- Holds a round pressure gauge in an instrument's front panel, from behind.
- The panel is 1.5 mm sheet with a 41.4 mm hole. Depths count from its front face.
- The gauge's bezel, 46 mm across, bears on the front. Its case is 41 mm across and ends 24 mm deep.
- From the middle of the case's back an M10×1 stem runs on for 18 mm. It takes a thin nut, 5 mm thick and 16 mm across flats, and then a gas adapter that covers the last 7 mm.
- The nut should be able to clamp with 60 N, so that the gauge doesn't turn when its gas line is fitted.
- The case itself must not be squeezed.
- Dry, indoors; 300 a year.

The clamping force has to pass round the case and into the panel. A stirrup does that with two bends: two legs stand on the panel's back, and a bridge crosses behind the case.

The bridge's inner face lies 25 mm deep, 1 mm behind the case, so tightening pulls the bezel against the panel and never loads the case. The legs are 48 mm apart inside. That clears the case by 3.5 mm a side and lands the feet more than 3 mm outside the panel's hole.

It is 1.5 mm 5052-H32, laser-cut and bent, 20 mm wide. At 60 N the bridge is stressed most across the stem's hole: 30 N × 16.8 mm over a section modulus of 3.6 mm³ is about 140 MPa, against roughly 190 MPa at yield. The stem passes through a 10.5 mm hole. Bridge and nut end 31.5 mm deep, which leaves 3.5 mm before the adapter.

The model, in FreeCAD:

```python
"""Gauge clamp."""

import FreeCAD as App
import Part
from FreeCAD import Vector

SHEET = 1.5
GAUGE_D = 41
GAUGE_DEPTH = 24
WIDTH = 20


def block(half, bottom, radius):
    """A block up to the clamp's open ends, with its two bottom edges along y rounded."""
    box = Part.makeBox(2 * half, WIDTH, -SHEET - bottom, Vector(-half, -WIDTH / 2, bottom))
    edges = [
        e for e in box.Edges
        if abs(e.CenterOfMass.z - bottom) < 0.01 and abs(abs(e.CenterOfMass.x) - half) < 0.01
    ]
    return box.makeFillet(radius, edges)


reach, top = GAUGE_D / 2 + 5, -GAUGE_DEPTH - 1
clamp = block(reach, top - SHEET, 2 * SHEET).cut(block(reach - SHEET, top, SHEET))
clamp = clamp.cut(Part.makeCylinder(10.5 / 2, SHEET + 2, Vector(0, 0, top - SHEET - 1)))

result = clamp
Part.show(result)
```
